This part closes the back of a 76 mm brushless motor, carries the rotor's rear bearing and takes heat from the driver board behind it. 800 are needed a year.

Datum: the motor housing's rear face on the axis, z toward the board.

- Housing bore 76 mm; six M3 through screws at radius 40.5, from 30°, with their heads on this part.
- Ball bearing 10 × 19 × 5, from z -4 to 1, too thin-walled for a press fit. The 10 mm shaft ends at z 2.5 and must face the board's sensor.
- Board: 72 mm round, underside at z 4.4, M2.5 screws at (±22, ±22).
- A 3 mm thermal pad, 36 × 12 mm and centred at (0, -17), must be squeezed by a fifth.
- Leads pass at (-12, -29), (0, -29), (12, -29) and (12, 25).
- Outside, a 5 mm loom passes at radius 44, 60°, and a 1.5 mm lead at radius 42, 180°.
- Speed 1,500 rpm.

Bearing seat and housing register must run true to each other, so both are turned in one chucking. 6061 carries the board's heat outward and machines easily.

The body is a 2 mm web. A 75.96 mm register, 1 mm high, centres it in the housing. The bearing sits in a 23 mm boss with a 19.03 mm bore, which leaves room for retaining compound. A 0.8 mm lip behind the bearing has a 16 mm hole, so the shaft's end faces the sensor.

Four 5 mm bosses stand 2.4 mm above the web. They set the board's height, squeeze the 3 mm pad by a fifth, and give the M2.5 screws 4.4 mm of thread. The web stays solid under the pad. A 34 × 8 mm slot passes the three phase leads, and one of four 16 mm windows passes the fourth lead.

The outline is a 79 mm circle with a lobe at each through screw, so the loom and the lead lie between lobes.

The model, in CadQuery:

```python
"""End shield. The brief's datum, the motor housing's rear face, lies at z = 48 here."""

from math import acos, cos, degrees, radians, sin
import cadquery as cq

BONDED = 0.03
MODULE_D = 88
WAIST_D = 79
LOBE_D = 6.6
TIE_R = 40.5
TIE_HOLE = 3.2
SPIGOT_D = 16
SHIELD_Z = 48
SHIELD_TOP = 50
DRIVER_Z = 52.4
STATOR_D = 76
BEARING_D = 19
BEARING_W = 5
BOSS_D = 23
REAR_BEARING_Z = 44
WINDOW_R, WINDOW_D = 22, 16
DRIVER_BOSS_D = 5
DRIVER_SCREWS = [(x, y) for x in (-22, 22) for y in (-22, 22)]
PHASE_PADS = (0, -29)
LOBE_FILLET = 6
CHAMFER = 0.3


def polar(radius, angle):
    return radius * cos(radians(angle)), radius * sin(radians(angle))


REAR_SEAT = REAR_BEARING_Z + BEARING_W + 0.2
SEAT_D = BEARING_D + BONDED
REGISTER_D = STATOR_D - 0.04
REGISTER_BORE = STATOR_D - 4
# (radius, z) corners of the turned profile
END_SHIELD = [
    (SEAT_D / 2 + CHAMFER, REAR_BEARING_Z),
    (BOSS_D / 2, REAR_BEARING_Z),
    (BOSS_D / 2, SHIELD_Z),
    (REGISTER_BORE / 2, SHIELD_Z),
    (REGISTER_BORE / 2, SHIELD_Z - 1),
    (REGISTER_D / 2 - CHAMFER, SHIELD_Z - 1),
    (REGISTER_D / 2, SHIELD_Z - 1 + CHAMFER),
    (REGISTER_D / 2, SHIELD_Z),
    (MODULE_D / 2, SHIELD_Z),
    (MODULE_D / 2, SHIELD_TOP),
    (SPIGOT_D / 2, SHIELD_TOP),
    (SPIGOT_D / 2, REAR_SEAT),
    (SEAT_D / 2, REAR_SEAT),
    (SEAT_D / 2, REAR_BEARING_Z + CHAMFER),
]
TIE_ANGLES = [30 + 60 * k for k in range(6)]
TIE_SCREWS = [polar(TIE_R, a) for a in TIE_ANGLES]
SHIELD_WINDOWS = [polar(WINDOW_R, a) for a in (0, 62, 118, 180)]


def lobed_outline():
    """The module's waist, with a lobe round each tie screw; cables lie between the lobes."""
    waist_r, lobe_r = WAIST_D / 2, LOBE_D / 2
    # centres of the fillets that blend each lobe into the waist
    centre_r, reach = waist_r + LOBE_FILLET, lobe_r + LOBE_FILLET
    spread = degrees(acos((centre_r**2 + TIE_R**2 - reach**2) / (2 * centre_r * TIE_R)))

    def lobe_end(angle, side):
        x, y = polar(TIE_R, angle)
        fx, fy = polar(centre_r, angle + side * spread)
        return x + (fx - x) * lobe_r / reach, y + (fy - y) * lobe_r / reach

    shape = cq.Workplane("XY").moveTo(*polar(waist_r, TIE_ANGLES[0] - 60 + spread))
    for a in TIE_ANGLES:
        shape = (
            shape.threePointArc(polar(waist_r, a - 30), polar(waist_r, a - spread))
            .tangentArcPoint(lobe_end(a, -1), relative=False)
            .threePointArc(polar(TIE_R + lobe_r, a), lobe_end(a, 1))
            .tangentArcPoint(polar(waist_r, a + spread), relative=False)
        )
    return shape.close()


def make_end_shield():
    bosses = (
        cq.Workplane("XY", origin=(0, 0, SHIELD_TOP))
        .pushPoints(DRIVER_SCREWS)
        .circle(DRIVER_BOSS_D / 2)
        .extrude(DRIVER_Z - SHIELD_TOP)
    )
    return (
        cq.Workplane("XZ")
        .polyline(END_SHIELD)
        .close()
        .revolve(360, (0, 0), (0, 1))
        .intersect(lobed_outline().extrude(DRIVER_Z))
        .union(bosses)
        .copyWorkplane(cq.Workplane("XY", origin=(0, 0, DRIVER_Z)))
        .pushPoints(DRIVER_SCREWS)
        .circle(2.5 / 2)
        .cutBlind(-10)
        .pushPoints(TIE_SCREWS)
        .circle(TIE_HOLE / 2)
        .cutBlind(-10)
        .pushPoints(SHIELD_WINDOWS)
        .circle(WINDOW_D / 2)
        .cutBlind(-10)
        .pushPoints([PHASE_PADS])
        .slot2D(34, 8)
        .cutBlind(-10)
    )


result = make_end_shield()
```
